A boxed appliance of up to 7.8 kg and 204 mm width stands on a shelf in a mobile robot and slides out backward for service. Design what keeps it in while the robot drives. The shelf's sides end in two upright ears, flush with the appliance's back. Each has a swaged M4 nut, 115 mm either side of the middle and 23 mm above the shelf's underside; the ears are bent, so the nuts' distance varies by a few tenths. The appliance's vents begin 50 mm above the shelf and must stay open.

Braking in reverse on a ramp pushes it back with about 15 N. It must come off with one hand tool. Need: 400 a year.

A plain bar across both ears does this, and it can be cut flat by laser with no bend. It is 244 mm long and 18 mm high, so it ends 32 mm above the shelf's underside and leaves the vents free.

Strength doesn't size it. With 15 N spread over the appliance's 204 mm and supports 230 mm apart, the moment is 7.5 N × 64 mm = 0.48 N m. On an 18 × 3 mm section that is 18 MPa, so ordinary DC01 sheet with a powder coat is enough.

The two holes are 5 mm for M4 screws. That gives 0.5 mm each way at both ends, which takes up the scatter of the bent ears, so nobody has to force a screw into a swaged nut. The 3 mm corner radii blunt only the bar's four corners, and the laser leaves its long edges sharp. So it is tumbled before it is coated, to keep it kind to hands reaching into the bay.

The part in build123d (millimetres):

```python
"""Shelf stop. A bar across the shelf's ears.

It is drawn lying flat about its own middle, which sits 23 mm above the shelf's underside.
Its height runs along y, and its face at z = 0 lies against the ears.
"""

import math
from build123d import *

STEEL_T = 3
SHELF_EAR = (122, 18)
SHELF_NUT_X = 115
CLEAR = {2.2: 2.5, 2.9: 3.3, 3: 3.4, 4: 4.5, 5: 5.5, 6: 6.6, 8: 9}
CUT = Mode.SUBTRACT


def sin(angle):
    return math.sin(math.radians(angle))


def cos(angle):
    return math.cos(math.radians(angle))


def circle(d, count, start=0):
    return [(d / 2 * cos(start + 360 * k / count), d / 2 * sin(start + 360 * k / count)) for k in range(count)]


with BuildPart() as p:
    with BuildSketch():
        RectangleRounded(2 * SHELF_EAR[0], SHELF_EAR[1], 3)
        with Locations(*circle(2 * SHELF_NUT_X, 2)):
            Circle(CLEAR[4] / 2 + 0.25, mode=CUT)
    extrude(amount=STEEL_T)

result = p.part
```
